The front wheels of a 15 t cart hang on a beam that rocks about a lengthwise pin. One bracket at each end of the pin, ahead of the beam and behind it, holds it under the frame. The datum is the pin's axis.
- Pin: 89.93 mm in diameter. It must not turn or creep out.
- A keeper plate, 8 mm thick, sits in a slot in the pin. Its 11 mm holes lie 65 mm above the axis, 30 mm to each side.
- Two flat girder undersides lie 140 mm above the axis, each from 100 to 380 mm off the centreline.
- A cable loom runs along the centreline and dips up to 25 mm below the girders.
- Load: 145 kN upward at one bracket.
- Room: 150 mm below the axis.
- The frame cannot be machined after welding, yet both eyes must line up.
- 80 a year.

The bracket is one S355 plate, 40 mm thick and 730 mm wide, so its upper edge can be welded to both girders. It tapers down to the eye, with 60 mm of steel below the hole. The pin bears on it with 145,000 / (90 x 40) = 40 N/mm².

Alignment decides the process. The plate is plasma-cut, then bored to 90.3 mm on its own, while it still fits a machine. The pair is welded on with a mandrel through both eyes, and the play of about 0.4 mm on the pin takes up what the welds pull.

Two M10 threads, 65 mm above the axis, hold the keeper. The eye is chamfered by 1 mm on one face to lead the pin in. A notch in the middle of the upper edge, 140 mm wide and 30 mm deep, lets the loom through; it lies between the girders, where there is no weld to lose.

The model, in CadQuery:

```python
"""Pivot bracket, drawn lying flat: the pin's axis is z, and y points up on the cart."""

import cadquery as cq

DECK_Z = 650
DECK_T = 15
SOFFIT = DECK_Z - DECK_T
EDGE_H = 150
EDGE_T = 10
GRID_H = EDGE_H - EDGE_T
GRID_Z = SOFFIT - GRID_H
GIRDER_X = 240
GIRDER_W = 250
GIRDER_T = 25
GIRDER_Z = GRID_Z - GIRDER_T
PIVOT_Z = 330
PIN_D = 90
BRACKET_T = 40
EYE_PLAY = 0.3  # the brackets are bored singly and welded on a mandrel, which holds their eyes in line to 0.2
KEEPER_SLOT = 8
KEEPER_HOLES = ((-30, 28), (30, 28))


def keeper_holes(pin):
    return [(x, pin / 2 - KEEPER_SLOT + y) for x, y in KEEPER_HOLES]


top, reach = GIRDER_Z - PIVOT_Z, GIRDER_X + GIRDER_W / 2
blank = (
    cq.Workplane("XY")
    .polyline([(-80, -105), (80, -105), (reach, top - 50), (reach, top), (-reach, top), (-reach, top - 50)])
    .close()
    .extrude(BRACKET_T)
    .edges("|Z")
    .edges("<Y")
    .fillet(100)
)
# the front loom passes here
loom = (
    cq.Workplane("XY", origin=(0, top, 0))
    .box(140, 60, BRACKET_T, centered=(True, True, False))
    .edges("|Z")
    .fillet(20)
)
bracket = (
    blank.cut(loom)
    .faces(">Z")
    .workplane(origin=(0, 0, BRACKET_T))
    .cskHole(PIN_D + EYE_PLAY, PIN_D + EYE_PLAY + 2, 90)
    .pushPoints(keeper_holes(PIN_D))
    .hole(10)
)

result = bracket
```
